This gear turns the eccentric that sets a shear's blade gap: 40° of swing, 8:1 from the pinion. Measure from the pivot axis and the frame's inner face.

- Eccentric: collar face 23 mm in, 136 mm across, with a 94.94 × 4 mm register towards the frame. The collar is 10 mm thick, can be drilled outside 111 mm diameter, and has a bearing 2 mm behind it.
- Pivot pin: 90 mm thick, from the frame to the register.
- Pinion: 18 teeth, module 3, 20°, thinned 0.12 mm, 2 to 26 mm in. Its axis is 243 mm away, 20° clockwise from upright seen from outside. At mid swing the eccentric's offset stands upright.
- Stops: two 16 mm pins at 170 mm radius, 48.95° either side of the line of centres.

The pinion delivers 38 N·m against a stop. The frame ends 102 mm below the pivot, and nothing may show there. Dust gets in; grease is applied once. 500 a year.

A ratio of 8:1 needs 144 teeth, but a full wheel, 438 mm across, would hang 117 mm below the frame. The 40° swing uses 16 teeth. I keep 21, so 2.5 teeth remain beyond the line of centres at each stop. The straight flanks, 52.5° apart, meet the stop pins.

The blank is laser-cut from C45 plate, bored, then hobbed. The teeth are hardened because they run in dust with little grease.

At 19 mm thick it fills the space from the collar to 4 mm off the frame, within the pinion's width. Three M8 screws on a 120 mm circle have their heads sunk in 9 mm counterbores, or they would hit the frame.

The 95 mm bore centres on the register and clears the pin. An 8 mm dowel fixes the teeth 20° from the offset. The tooth force is 38 N·m / 27 mm = 1.4 kN. If the eccentric seized, the dowel alone would carry 1.4 × 216 / 60 = 5 kN, about 100 MPa in shear. Two 9 mm holes clamp the blank for boring.

The model, in CadQuery:

```python
"""Sector gear.

The origin is on the pivot axis, in the collar's face, 23 mm in from the frame's inner face; +z runs towards the frame.
"""

from math import acos, cos, degrees, hypot, pi, radians, sin, tan
import cadquery as cq

DOWEL_PLAY = 0.05
SCREW_HOLE = 9
CBORE_D, CBORE_DEPTH = 15, 9
MODULE, PRESSURE_ANGLE, ROOT_FILLET, BACKLASH = 3, 20, 1.4, 0.12  # backlash of each gear
WHEEL_TEETH = 144
SECTOR_TEETH = 21
SECTOR_T, SECTOR_HUB_D, SECTOR_BORE, SECTOR_FILLET = 19, 150, 95, 30
CLAMP_RADII = (100, 180)  # holes that screw the sector down for boring
PIVOT_LEAN = 20  # the line of centres from upright
COLLAR_CIRCLE, COLLAR_SCREWS, COLLAR_DOWEL = 120, (60, 180, 300), 120  # angles from the offset
DOWEL_D = 8
SECTOR_ANGLE = 360 * SECTOR_TEETH / WHEEL_TEETH


def polar(radius, *angles):
    return [(radius * cos(radians(angle)), radius * sin(radians(angle))) for angle in angles]


SECTOR_BOLTS = polar(COLLAR_CIRCLE / 2, *COLLAR_SCREWS)
DOWEL = polar(COLLAR_CIRCLE / 2, COLLAR_DOWEL)[0]
CLAMP_HOLES = [polar(radius, -PIVOT_LEAN)[0] for radius in CLAMP_RADII]


def tooth_gap(teeth):
    """The room between two involute teeth, about +x."""
    pitch_r = MODULE * teeth / 2
    base_r, root_r, out_r = pitch_r * cos(radians(PRESSURE_ANGLE)), pitch_r - 1.25 * MODULE, pitch_r + 1.25 * MODULE

    def involute(r):
        return tan(acos(base_r / r)) - acos(base_r / r)

    half = (pi * MODULE / 2 + BACKLASH) / 2 / pitch_r - involute(pitch_r)
    root_x = root_r * cos(half + involute(root_r))

    # roll angle at which the root fillet touches the flank
    roll = tan(acos(base_r / root_r))
    for _ in range(20):
        normal = half + roll
        reach = base_r * roll + ROOT_FILLET
        error = base_r * cos(normal) + reach * sin(normal) - root_x - ROOT_FILLET
        roll -= error / (reach * cos(normal))
    normal = half + roll
    centre_x = root_x + ROOT_FILLET
    centre_y = base_r * sin(normal) - (base_r * roll + ROOT_FILLET) * cos(normal)
    dx, dy = polar(ROOT_FILLET, 135 + degrees(normal) / 2)[0]
    mid_x, mid_y = centre_x + dx, centre_y + dy

    start_r = base_r * hypot(1, roll)
    radii = [start_r + (out_r - start_r) * (i / 6) ** 2 for i in range(7)]
    flank = [polar(r, degrees(half + involute(r)))[0] for r in radii]
    mirrored = [(x, -y) for x, y in flank]
    return (
        cq.Workplane("XY")
        .moveTo(root_x, -centre_y)
        .lineTo(root_x, centre_y)
        .threePointArc((mid_x, mid_y), flank[0])
        .spline(flank[1:], includeCurrent=True)
        .lineTo(*mirrored[-1])
        .spline(mirrored[-2::-1], includeCurrent=True)
        .threePointArc((mid_x, -mid_y), (root_x, -centre_y))
        .close()
    )


def sector_blank(bore=SECTOR_BORE):
    """The sector before its teeth are cut; +x is the way of the eccentric's offset."""
    tip_r = MODULE * (WHEEL_TEETH + 2) / 2
    first, middle, last = polar(tip_r, -PIVOT_LEAN - SECTOR_ANGLE / 2, -PIVOT_LEAN, -PIVOT_LEAN + SECTOR_ANGLE / 2)
    hub = cq.Workplane("XY").circle(SECTOR_HUB_D / 2).extrude(SECTOR_T)
    return (
        cq.Workplane("XY")
        .moveTo(0, 0)
        .lineTo(*first)
        .threePointArc(middle, last)
        .close()
        .extrude(SECTOR_T)
        .union(hub)
        .edges("|Z")
        .filter(lambda e: 0 < e.Center().x < SECTOR_HUB_D / 2)
        .fillet(SECTOR_FILLET)
        .faces(">Z")
        .workplane(origin=(0, 0, SECTOR_T))
        .hole(bore)
    )


gap = tooth_gap(WHEEL_TEETH).extrude(SECTOR_T).val()
gaps = (
    cq.Workplane("XY")
    .polarArray(0, -PIVOT_LEAN - SECTOR_ANGLE / 2, SECTOR_ANGLE, SECTOR_TEETH + 1)
    .eachpoint(lambda loc: gap.moved(loc))
)

result = (
    sector_blank()
    .cut(gaps)
    .faces(">Z")
    .workplane(origin=(0, 0, SECTOR_T))
    .pushPoints(SECTOR_BOLTS)
    .cboreHole(SCREW_HOLE, CBORE_D, CBORE_DEPTH)
    .pushPoints([DOWEL])
    .hole(DOWEL_D + DOWEL_PLAY)
    .pushPoints(CLAMP_HOLES)
    .hole(SCREW_HOLE)
)
```
